- The pivot on which the thumb of a body-powered hand turns, between two cheeks of a plastic bracket.
- Cheeks: 9.2 mm apart, each 2.8 mm thick. The near one has a 6.0 mm bore, the far one a 2.6 mm hole.
- Between them turn two plastic plates and a metal crank, all with 4.0 mm bores.
- An M2.5 screw runs through everything, with its lock nut on the far side. It must be possible to tighten it fully without binding the thumb.
- The thumb is already between the cheeks when the pivot goes in, from the near side.
- The drive pushes on a stud beside the thumb, not in its middle. If the thumb is held back under full pull, the pivot is bent with an estimated 3 N m.
- Greased; sweat and splashes.
- 30 a year.

The screw has to clamp something other than the thumb, so the pivot is a tube. The screw's head presses on its near end and pushes its plain end against the far cheek; the thumb turns freely on the outside.

The shank is 3.95 mm across, for 0.05 mm of play, and 9.2 mm long. A 5.95 mm collar, 2.8 mm long, fills the near cheek's bore. It spreads the load there over half as much width again as the shank would, and it lets the bush go in from outside.

Bending decides the material. With a 2.6 mm bore the shank's section modulus is 4.9 mm³, so 3 N m makes about 610 MPa. Brass would yield. I turn it from 42CrMo4, bought quenched and tempered to about 30 HRC, which needs no heat treatment afterwards, and have it nickel plated against sweat. The overload is still to be tested.

CAD program (CadQuery, mm):

```python
"""Thumb bush. Of steel, since the stud pushes beside the thumb. Its collar bears in the bracket's near cheek, and the screw clamps its plain end to the far one."""

import cadquery as cq

GAP = 0.2  # side play between pieces that move on each other
BUSH_SEAT = 4
BUSH_PLAY = 0.05
BUSH_EDGE = 0.15
M25_CLEAR = 2.6
OUTER_T, INNER_T, LINK_T = 2.8, 2.4, 3.6
FORK_W = LINK_T + 2 * GAP
INNER_W = FORK_W + 2 * INNER_T
BUSH_L = INNER_W + 2 * GAP
COLLAR_SEAT = 6  # in the bracket's near cheek, for the collar of the thumb's bush

bush = (
    cq.Workplane("XY")
    .circle((BUSH_SEAT - BUSH_PLAY) / 2)
    .extrude(BUSH_L)
    .faces("<Z")
    .edges()
    .chamfer(BUSH_EDGE)
    .faces(">Z")
    .workplane()
    .circle((COLLAR_SEAT - BUSH_PLAY) / 2)
    .extrude(OUTER_T)
    .faces(">Z")
    .workplane()
    .hole(M25_CLEAR)
)

result = bush
```
